- Joins a harvester's lifting header to its hinge; one arm on each side, two a year.
- Datum: the hinge axis, which runs across the machine. A steel boss, 69.85 mm in diameter and 80 mm long, lies on it.
- The header's post is 88.9 mm wide. Its rear face stands 164.5 mm ahead of the axis.
- Behind the axis, a fixed post's face stands 70.5 mm away. The header swings from 3° nose down to 23° nose up.
- Loads: 38 kN along the arm, toward the header's post, while lifting. On rough ground 5.5 kN sideways, all on one arm.
- Mud, rain and constant jolting.

Sideways load decides the thickness. Taken as a cantilever from the header's post, 5.5 kN × 164.5 mm bends the plate across its weak direction. With 12.7 mm of S355, 190 mm high at the post, that is 177 MPa. The lifting thrust adds 38 kN / (190 × 12.7 mm²) = 16 MPa.

The bending grows toward the post, so the plate does too: it tapers from 90 mm at the rear to 190 mm at the weld. The boss passes through a 70.15 mm hole, which leaves 0.3 mm to slip it in, and is welded round on both faces.

Behind the axis the plate ends after 52 mm. That keeps about 17 mm of steel round the boss, and at full lift its upper corner still passes the fixed post by about 6 mm. A laser cuts the outline and hole; the arm is welded in the middle of the post's face.

CAD program (CadQuery, mm):

```python
"""Pivot arm."""

import cadquery as cq

T13 = 12.7
H89 = 88.9 / 2  # half width
PIVOT = cq.Vector(905, 0, 1770)
PIVOT_BOSS = [(69.85, 80)]
HEAD_POST_X = 1114
t = T13
outline = [(-52, -45), (HEAD_POST_X - H89 - PIVOT.x, -95), (HEAD_POST_X - H89 - PIVOT.x, 95), (-52, 45)]
bore = PIVOT_BOSS[0][0] + 0.3
r = 4

result = (
    cq.Workplane("XY")
    .workplane(offset=-t / 2)
    .polyline(outline)
    .close()
    .extrude(t)
    .edges("|Z")
    .fillet(r)
    .faces(">Z")
    .workplane(origin=(0, 0, 0))
    .hole(bore)
)
```
